- Shaft of a 3,000 rpm wheel motor: it carries rotor, brake and encoder, and drives the first gear directly. 2.4 N m rated, 6.6 N m peak.
- Positions in mm from the motor's mounting face, plus toward the gears.
- Gear: 80 teeth, module 1, left-hand helix 13.9°, 14 wide, centred at +26, its axis 51 mm away.
- Front bearing 25 x 47 x 12, from -11 to +1; it goes on from the gear end. Rear bearing 12 x 28 x 8, from -78 to -70.
- Rotor ring, bore 30, from -56 to -16, bonded; it goes on from the rear.
- Brake hub, bore 10 with a 3 mm key, from -103 to -89.
- Encoder ring, bore 8 and 8 long, with its front end at -122.
- The gears run in grease.

Centre distance and helix settle the pinion: 2 x 51 x cos 13.9° = 99 teeth in all, so 19 here, right-handed. Cutting it on the shaft avoids a separate joint. Its tips measure 21.6 mm, so the 25 mm bearing slides over them. It is 16 mm wide, 2 more than the gear, to allow for end float and tolerances.

From a 34 mm collar the diameters fall toward both ends: 29.97 for the rotor, 12.01, 9.98 and 7.98 behind, 25.01 in front. Rotor ring, both bearings and encoder ring so meet a shoulder each.

A 16.5 mm neck behind the teeth lets the hob run out. It is also the slimmest place under the tooth load: 730 N x 24 mm gives about 40 MPa in bending, which is light for 42CrMo4.

The shaft is turned, its 3 mm key seat milled and the pinion hobbed. Induction hardens only the teeth, and the bearing seats are ground last, in one holding.

CAD program (CadQuery, mm):

```python
"""Drive rotor shaft."""

import math
import cadquery as cq

LEAD = 0.5
TIGHT = 0.01
SHIELD_T = 6
SPIGOT_H = 5
STATOR_Z = -54
STACK = 36
ROTOR_BORE = 30
MOTOR_FLOOR = -70
MOTOR_BACK = -84
BRAKE_L = 37
BRAKE_KEY_Z = -96
ENCODER_H = 12
BRAKE_BACK = MOTOR_BACK - BRAKE_L
ENCODER_RING, RING_GAP = (8, 20, 8), 1  # the ring's shoulder stands so far behind the brake: more than the rotor's float, the tolerances and the housing's warming together
RING_SEAT = BRAKE_BACK - RING_GAP
B6001 = (12, 28, 8)
B6005 = (25, 47, 12)
FRONT_BEARING_Z = -SHIELD_T - SPIGOT_H
ROTOR_START = BRAKE_BACK - ENCODER_H + 1
ROTOR_STEPS = [(ENCODER_RING[0] - 0.02, RING_SEAT), (9.98, MOTOR_FLOOR - 9), (B6001[0] + TIGHT, MOTOR_FLOOR), (16, -58), (ROTOR_BORE - 0.03, STATOR_Z + STACK + 2), (34, -13), (31, FRONT_BEARING_Z), (B6005[0] + TIGHT, 2)]
COUNTER_X = 71
MOTOR_X = 122
FIRST_MODULE, MOTOR_TEETH, FIRST_TEETH, FIRST_Z, FIRST_FACE = 1, 19, 80, 26, 14
FIRST_HELIX = math.degrees(math.acos(FIRST_MODULE * (MOTOR_TEETH + FIRST_TEETH) / 2 / (MOTOR_X - COUNTER_X)))
BACKLASH, PINION_OVER = 0.08, 2


def turned(profile):
    """A body of revolution about z, from (radius, z) corners."""
    return cq.Workplane("XZ").polyline(profile).close().revolve(360, (0, 0), (0, 1))


def stepped(start, steps, lead=LEAD):
    """The (radius, z) outline of a shaft, with a lead-in on every outer corner."""
    outline, sizes = [(0, start)], [0, *(d for d, _ in steps), 0]
    for before, after, (d, end) in zip(sizes, sizes[2:], steps):
        outline += [(d / 2 - lead, start), (d / 2, start + lead)] if d > before + 2 * lead else [(d / 2, start)]
        outline += [(d / 2, end - lead), (d / 2 - lead, end)] if d > after + 2 * lead else [(d / 2, end)]
        start = end
    return [*outline, (0, start)]


KEYS = {10: (3, 3, 1.8, 1.4), 16: (5, 5, 3, 2.3), 19: (6, 6, 3.5, 2.8), 25: (8, 7, 4, 3.3), 30: (8, 7, 4, 3.3), 32: (10, 8, 5, 3.3)}  # DIN 6885: width, height, depth in shaft and hub
BRAKE_KEY = (10, BRAKE_KEY_Z, 12)


def key_place(d, z):
    """The floor of a key seat on the +y side of a shaft along z."""
    return cq.Plane(origin=(0, d / 2 - KEYS[d][2], z), xDir=(0, 0, 1), normal=(0, 1, 0))


def key_seat(d, z, length):
    return cq.Workplane(key_place(d, z)).slot2D(length, KEYS[d][0]).extrude(KEYS[d][1])


def pitch_diameter(module, count, helix):
    return module * count / math.cos(math.radians(helix))


def helical(module, count, helix, middle, face, phase=0):
    """Involute teeth of 20 degrees about z; a positive helix is right-handed. At the middle of the face a tooth stands at phase pitches from +x."""
    beta, r = math.radians(helix), pitch_diameter(module, count, helix) / 2
    alpha = math.atan(math.tan(math.radians(20)) / math.cos(beta))
    base, tip, root = r * math.cos(alpha), r + module, r - 1.25 * module
    twist = face * math.tan(beta) / r
    roll = lambda q: math.tan(a := math.acos(min(base / q, 1))) - a
    half = lambda q: math.pi / 2 / count - BACKLASH / 2 / r + roll(r) - roll(q)
    at = lambda q, a: (q * math.cos(a), q * math.sin(a))
    radii = [root + (tip - root) * k / 6 for k in range(7)]
    step = math.tau / count
    first = phase * step - twist / 2
    section = cq.Workplane("XY", origin=(0, 0, middle - face / 2)).moveTo(*at(root, first - half(root)))
    for k in range(count):
        mid = first + k * step
        section = (
            section.spline([at(q, mid - half(q)) for q in radii[1:]], includeCurrent=True)
            .threePointArc(at(tip, mid), at(tip, mid + half(tip)))
            .spline([at(q, mid + half(q)) for q in radii[-2::-1]], includeCurrent=True)
            .threePointArc(at(root, mid + step / 2), at(root, mid + step - half(root)))
        )
    return section.close().twistExtrude(face, math.degrees(twist))


PINION_FACE = FIRST_FACE + PINION_OVER
PINION_STEPS = [*ROTOR_STEPS, (16.5, FIRST_Z - PINION_FACE / 2)]  # the neck lets the hob run out

result = (
    turned(stepped(ROTOR_START, [*ROTOR_STEPS, (PINION_STEPS[-1][0], FIRST_Z)]))
    .union(helical(FIRST_MODULE, MOTOR_TEETH, FIRST_HELIX, FIRST_Z, PINION_FACE))
    .cut(key_seat(*BRAKE_KEY))
)
```
